This is the upper shell of a folding drone arm, with a motor at its end. Datum: the hinge axis, x along the arm, z up from the arm's underside.

The hinge is a 3 mm pin. Around it the arm must fit between z 3 and 13.5 and within 7.5 mm radius, save for a stop. Two 3 mm springs stand at 4.3 mm radius, at 105° and 231°, and push up with up to 28 N each. The arm folds anticlockwise by 118°, where it must meet an 8 mm post centred at 12 mm radius and 271°. Open, its flank at y -7.5 rests on the hull.

The motor's axis is at (108, -2), its seat at z 9, with four M2 screws on a 12 mm circle. A separate cover closes the underside and carries a landing leg below the motor. Six thin leads run from the motor end and leave upward beside the pin. A light 9.6 x 4.8 mm faces outward at the tip.

Loads: 3 N of lift, and 14 N upward at 113 mm in a hard landing. We need 50,000 a year.

The leads need a channel and the landing needs depth, so the arm is a box open at the bottom, moulded in ABS with 1.2 mm walls. Its top falls from z 20.8 near the root to z 14.2 at the motor, as the bending moment falls.

At the hinge only 9.3 mm of depth is left above the cover. There the side walls grow to about 3 mm, and 14 N x 113 mm over 87 mm³ gives 18 MPa, which ABS carries.

The motor sits in a 3 mm deep recess of a 24 mm round pod, on a 1.2 mm floor with a slot for its wires. Two blind pockets hold the springs against the tongue's roof. A lug on the barrel reaches out to 12 mm radius and meets the post after 118°. The leads leave by a curved slot 2.4 mm wide, centred 4.7 mm from the hinge axis, so folding hardly pulls them. Four ribbed bosses take the cover's screws.

CAD program (CadQuery, mm):

```python
"""Front left arm."""

import math
import cadquery as cq

WALL = 1.2
DRAFT, PIN_DRAFT = 0.8, 0.55
SMALL_PILOT = 1.35
SMALL_BOSS = 3.8
M2_CLEAR = 2.2
ARM_INNER, ARM_OUTER, BARREL_R, MOTOR_Y = 4.2, -7.5, 7.5, -2
ARM_ROOT_H, ARM_END_H = 20.8, 14.2
TONGUE_LOW = 3
TONGUE_TOP = 13.5
POD_D, POD_H, MOTOR_SEAT = 24, 12, 9
FOLD = 118
ARM_BEVEL = (42, 2.2, 1.4)  # the facet on the inner top edge: where it starts; its height and width at the pod
PIN_D = 3
PIN_PLAY = 0.08
BALL_D = 3
BALL_R = 4.3
OVERTRAVEL = 4
EAR_ANGLE = 227
DIMPLE_PITCH = FOLD + 2 * OVERTRAVEL
BALL_ANGLES = (EAR_ANGLE - DIMPLE_PITCH + OVERTRAVEL, EAR_ANGLE + OVERTRAVEL)
SPRING_D = 3
LUG_R, LUG_FROM, LUG_TO = 12, 90, 134
LUG_FLAT = [(-5, 10.1), (-6.5, 10.1)]  # takes the gate
ARM_SCREW_Y, POD_SCREW_Y, COVER_SEAT = -3.2, 7.7, 2.8
ROOT_WALL, ROOT_END = 3.2, 34  # thicker walls where the arm steps down to its tongue
WIRE_R = 4.7
WIRE_SLOT = (-38, -3, 2.4)
LENS_W = 9.6
LENS_H = 4.8
LENGTH = 108
STEP = (15.5, 26.5)  # where the root's step crosses the outer and the inner face
MOTOR_PCD = 12


def polar(radius, angle):
    return radius * math.cos(math.radians(angle)), radius * math.sin(math.radians(angle))


def slope(angle):
    return math.tan(math.radians(angle))


def rect(x0, x1, y0, y1, r=0):
    plan = cq.Workplane().moveTo((x0 + x1) / 2, (y0 + y1) / 2).rect(x1 - x0 - 2 * r, y1 - y0 - 2 * r)
    return plan.offset2D(r) if r else plan


def taper(plan, z0, z1, draft=DRAFT):
    """A solid on a plan at z0 that narrows by its draft toward z1, which may lie above or below."""
    solid = plan.extrude(abs(z1 - z0), taper=draft).translate((0, 0, z0))
    return solid if z1 > z0 else solid.mirror("XY", (0, 0, z0))


def cones(spots, d, z0, z1, draft=0.6):
    """Round bosses or holes, d across at z0, that narrow toward z1."""
    high, way = abs(z1 - z0), cq.Vector(0, 0, z1 - z0)
    return cq.Workplane().newObject(
        [cq.Solid.makeCone(d / 2, d / 2 - high * slope(draft), high, cq.Vector(x, y, z0), way) for x, y in spots]
    )


def above(origin, normal, offset=0):
    """A block that covers everything above a plane."""
    plane = cq.Plane(origin, normal=normal)
    return cq.Workplane(plane).workplane(offset=offset).box(300, 300, 60, centered=(True, True, False))


def step_plan(grow):
    """The root's side of the oblique step."""
    outer, inner = STEP
    corners = [
        (-16, -16),
        (outer - 3, -16),
        (outer - 1.5 * (inner - outer) / 11, ARM_OUTER - 1.5),
        (inner + 4 * (inner - outer) / 11, ARM_INNER + 4),
        (inner, 16),
        (-16, 16),
    ]
    return cq.Workplane().polyline(corners).close().offset2D(grow, "intersection")


POD = (LENGTH, MOTOR_Y)
BALL_SPOTS = [polar(BALL_R, angle) for angle in BALL_ANGLES]
ARM_SCREWS = [  # the two in the pod hold the leg
    (32, ARM_SCREW_Y),
    (LENGTH - 24, ARM_SCREW_Y),
    (LENGTH, MOTOR_Y - POD_SCREW_Y),
    (LENGTH, MOTOR_Y + POD_SCREW_Y),
]


def arm_body(depth=0):
    """An arm's skin at depth 0, the channel inside it at depth 1."""
    inset = depth * WALL
    r, side, tip_x = BARREL_R - inset, ARM_INNER - inset, LENGTH - inset
    corner, leg = r * math.sqrt(2) - side, (0.5 + inset) * slope(22.5)
    leg_x, leg_y = polar(leg, 45)
    plan = (
        cq.Workplane()
        .moveTo(tip_x, ARM_OUTER + inset)
        .lineTo(tip_x, side)
        .lineTo(corner + leg, side)
        .tangentArcPoint((corner - leg_x, side + leg_y), relative=False)
        .lineTo(*polar(r, 45))
        .tangentArcPoint((0, r), relative=False)
        .tangentArcPoint((-r, 0), relative=False)
        .tangentArcPoint((0, -r), relative=False)
        .close()
    )
    fall = (ARM_ROOT_H - ARM_END_H) / (LENGTH - POD_D / 2 - 24)
    body = taper(plan, 0, 26).cut(above((24, 0, ARM_ROOT_H - inset), (fall, 0, 1)))
    if not depth:
        body = body.faces(">Z").edges("not >X").chamfer(0.5)

    (start, high, wide), end = ARM_BEVEL, LENGTH - POD_D / 2
    tip, low, back = (
        cq.Vector(x, ARM_INNER - 0.3 - y, ARM_ROOT_H - fall * (x - 24) - z)
        for x, y, z in ((start, 0, 0), (end, 0, high), (end, wide, 0))
    )
    pod_top = POD_H - depth * (POD_H - MOTOR_SEAT + WALL)
    return (
        body.cut(above(tip, (back - tip).cross(low - tip), -inset))
        .cut(taper(step_plan(inset + 0.2), 27, TONGUE_TOP - inset, 1))
        .cut(cones([POD], POD_D + 0.6 + 2 * inset, 20, pod_top, 1))
        .union(cones([POD], POD_D - 2 * inset, 0, pod_top, DRAFT))
    )


def cover_side():
    """What belongs to an arm's cover: its underside, stepped up at the tongue."""
    underside = taper(rect(-30, 140, -30, 30), -60, WALL, 0)
    return underside.union(taper(step_plan(1.4), 0, TONGUE_LOW + WALL, 1))


def lens_notch():
    grow = 0.14
    notch = rect(LENGTH + 8 - grow, LENGTH + 16 + grow, MOTOR_Y - LENS_W / 2 - grow, MOTOR_Y + LENS_W / 2 + grow)
    return taper(notch, 0, WALL + LENS_H + 0.1)


low, ceiling = TONGUE_LOW + WALL, TONGUE_TOP - WALL

inside = cones([(0, 0)], 5.5, ceiling + 0.3, low)
inside = inside.union(cones(BALL_SPOTS, BALL_D + 2.5, ceiling + 0.3, low))
inside = inside.union(cones(ARM_SCREWS, SMALL_BOSS + 0.4, 22, COVER_SEAT))
for x, y in ARM_SCREWS:
    rib = rect(x - 0.65, x + 0.65, *sorted((y, y + math.copysign(POD_D, y))))
    inside = inside.union(taper(rib, 22, COVER_SEAT + 0.4, PIN_DRAFT))
for y0, y1 in ((ARM_OUTER, ARM_OUTER + ROOT_WALL), (ARM_INNER - ROOT_WALL, BARREL_R)):
    inside = inside.union(taper(rect(-2, ROOT_END, y0, y1), 22, COVER_SEAT + 0.4, PIN_DRAFT))
inside = inside.intersect(arm_body(0.5))

# The frame round the light
frame = rect(LENGTH + 9, LENGTH + POD_D / 2 + 0.1, MOTOR_Y - LENS_W / 2 - 1.3, MOTOR_Y + LENS_W / 2 + 1.3, 0.4)
shell = (
    arm_body()
    .union(taper(frame, 0, WALL + LENS_H + 1.1))
    .cut(arm_body(1))
    .union(inside)
    .cut(cover_side())
    .cut(lens_notch())
)

# The lug that stops the folded arm
root = BARREL_R - WALL / 2
lug = (
    cq.Workplane()
    .polyline([polar(root, LUG_FROM), *LUG_FLAT, polar(LUG_R, LUG_TO), polar(root, LUG_TO)])
    .close()
)
shell = shell.union(taper(lug, low, TONGUE_TOP, PIN_DRAFT))

# The wires leave through the top of the tongue
wire_from, wire_to, wire_w = WIRE_SLOT
wire_mid = (wire_from + wire_to) / 2
wire_outer, wire_inner = WIRE_R + wire_w / 2, WIRE_R - wire_w / 2
wire_slot = (
    cq.Workplane(origin=(0, 0, ceiling))
    .moveTo(*polar(wire_outer, wire_from))
    .threePointArc(polar(wire_outer, wire_mid), polar(wire_outer, wire_to))
    .tangentArcPoint(polar(wire_inner, wire_to), relative=False)
    .threePointArc(polar(wire_inner, wire_mid), polar(wire_inner, wire_from))
    .tangentArcPoint(polar(wire_outer, wire_from), relative=False)
    .close()
    .extrude(WALL)
)

motor_holes = (
    cq.Workplane(origin=(*POD, MOTOR_SEAT))
    .circle(2.4)
    .polarArray(MOTOR_PCD / 2, 45, 360, 4)
    .circle(M2_CLEAR / 2)
    .extrude(-2)
)
motor_slot = rect(LENGTH - 10.2, LENGTH - 6.4, MOTOR_Y - 2.3, MOTOR_Y + 2.3, 1)

result = (
    shell.cut(wire_slot)
    .cut(cones([POD], POD_D - 2.7, POD_H, MOTOR_SEAT, 1))
    # Cored holes for thread-forming screws
    .cut(cones(ARM_SCREWS, SMALL_PILOT + 0.05, COVER_SEAT, COVER_SEAT + 5.2, PIN_DRAFT))
    .cut(cones([(0, 0)], PIN_D + PIN_PLAY + 0.17, low, TONGUE_TOP, PIN_DRAFT))
    .cut(cones(BALL_SPOTS, SPRING_D + 0.25, low, ceiling, PIN_DRAFT))
    .cut(motor_holes)
    .cut(taper(motor_slot, MOTOR_SEAT - 2, MOTOR_SEAT + 1, 0))
)
```
